This part joins a supply cable to the spring clip that grips the top of a 50 A, 8.3 kV fuse, and it stands on the end of a porcelain post in a dry, naturally cooled cubicle. Measured from the post's axis and end cushion, two M8 bolts lie 25.4 mm above and below, the clip needs a flat seat 38 mm out with four M6 threads on 15 mm across by 13 mm up, and a one-hole lug with an M12 or 1/2 in bolt bears on a face 6 mm out, 70 mm above. The cable may pull outward with 200 N and opening the fuse pulls the clip with up to about 120 N; 600 a year are required.

The clip's seat stands 32 mm in front of the lug's face, so the part is a flat plate with a bridge on it. Milling that from solid would waste most of the bar, and 600 a year won't pay for a metal mould. I sand-cast it in aluminium bronze, with 1.2 degrees of draft, and machine the back, seats and holes.

The bridge is hollow from behind. Its walls are about 6 mm, like the plate, so there is no solid 38 mm block to cool last and shrink. The roof is 11 mm, which gives the M6 screws a full thread, and they can run through into the hollow.

The cable bends the plate most at the upper bolt hole. There 200 x 44.6 / (38 x 5.5² / 6) is 47 MPa, against 180 yield. Beside the 13.5 mm lug hole about 120 mm² of metal remains, so 50 A gives 0.4 A/mm². The washer seats are cut 0.5 mm into the plate, so they clean up fully.

CAD program (CadQuery, mm):

```python
"""Upper terminal, lying on its back: y is up from the post's axis, z is out from its end cushion."""

import cadquery as cq

CLEAR_M8 = 9
BOLT_CIRCLE = 50.8
DRAFT = 1.2
STOCK = 1.5
EDGE_R = 1.5
ROOT_R = 3
PLATE_T = 6
WASHER_SPOT, WASHER_SEAT = 17, PLATE_T - 0.5  # cast proud and spot-faced
TANG_HOLE = 13.5  # ISO 273 medium clearance, for a one-hole cable lug with an M12 or 1/2 in bolt
LUG_SEAT = 28  # on the plate's front, away from the post; cast proud and faced flush
TERMINAL_W, TERMINAL_TIP_W, TERMINAL_TOP, TERMINAL_END, UPPER_HOLE = 48, 28, 89, -41, 70
BRIDGE_W, BRIDGE_H = 33, 38
POCKET_L, POCKET_W, POCKET_H = 36, 21, 27
CLIP_HOLES_X, CLIP_HOLES_Y = 15, 13


def both_sides(half):
    """An outline from the corners of its right half, listed upward."""
    return half + [(-x, y) for x, y in reversed(half) if x]


def bridge_pocket():
    profile = cq.Sketch().rect(POCKET_L, POCKET_W).vertices().fillet(5).reset()
    return (
        cq.Workplane("XY", origin=(0, 0, -STOCK))
        .placeSketch(profile)
        .extrude(STOCK + POCKET_H, taper=DRAFT)
        .faces(">Z")
        .edges()
        .fillet(2)
    )


def terminal_casting():
    waist = BRIDGE_W / 2 + 2 * ROOT_R
    corners = both_sides([(TERMINAL_TIP_W / 2 - 2, TERMINAL_END), (TERMINAL_W / 2, -waist),
                          (TERMINAL_W / 2, waist), (TERMINAL_TIP_W / 2, TERMINAL_TOP)])
    outline = cq.Sketch().polygon(corners + corners[:1])
    for y, radius in ((TERMINAL_END, 16), (-waist, 8), (waist, 8), (TERMINAL_TOP, 5)):
        row = cq.selectors.BoxSelector((-TERMINAL_W, y - 0.01, -1), (TERMINAL_W, y + 0.01, 1))
        outline = outline.vertices(row).fillet(radius).reset()

    plate = (
        cq.Workplane("XY", origin=(0, 0, -STOCK))
        .placeSketch(outline)
        .extrude(STOCK + PLATE_T, taper=DRAFT)
    )
    bridge = (
        cq.Workplane("XY", origin=(0, 0, -STOCK))
        .rect(TERMINAL_W, BRIDGE_W)
        .extrude(BRIDGE_H + 2 * STOCK, taper=DRAFT)
    )
    roots = cq.selectors.BoxSelector(
        (-1, -BRIDGE_W / 2, PLATE_T - 1), (1, BRIDGE_W / 2, PLATE_T + 1)
    )
    bridge_corners = cq.selectors.BoxSelector(
        (-TERMINAL_W, -BRIDGE_W, PLATE_T + ROOT_R), (TERMINAL_W, BRIDGE_W, BRIDGE_H)
    )

    washer_pad = cq.Solid.makeCone(WASHER_SPOT / 2 - 0.2, WASHER_SPOT / 2 - 1, STOCK)
    washer_pads = (
        cq.Workplane("XY", origin=(0, 0, PLATE_T))
        .rarray(1, BOLT_CIRCLE, 1, 2)
        .eachpoint(lambda loc: washer_pad.moved(loc), True)
    )
    lug_pad = cq.Workplane(
        obj=cq.Solid.makeCone(LUG_SEAT / 2 - 0.2, LUG_SEAT / 2 - 1, STOCK)
    ).translate((0, UPPER_HOLE, PLATE_T))

    return (
        plate.union(bridge)
        .edges(roots)
        .fillet(ROOT_R)
        .edges(bridge_corners)
        .fillet(EDGE_R)
        .union(washer_pads)
        .union(lug_pad)
        .cut(bridge_pocket())
    )


machined = cq.Workplane("XY").box(
    4 * TERMINAL_W, 3 * TERMINAL_TOP, BRIDGE_H, centered=(True, True, False)
)

result = (
    terminal_casting()
    .intersect(machined)
    .copyWorkplane(cq.Workplane("XY", origin=(0, 0, BRIDGE_H)))
    .pushPoints([(0, UPPER_HOLE)])
    .cboreHole(TANG_HOLE, LUG_SEAT, BRIDGE_H - PLATE_T)
    .rarray(1, BOLT_CIRCLE, 1, 2)
    .cboreHole(CLEAR_M8, WASHER_SPOT, BRIDGE_H - WASHER_SEAT)
    .rarray(CLIP_HOLES_X, CLIP_HOLES_Y, 2, 2)
    .hole(6, BRIDGE_H - POCKET_H + 2)
)
```
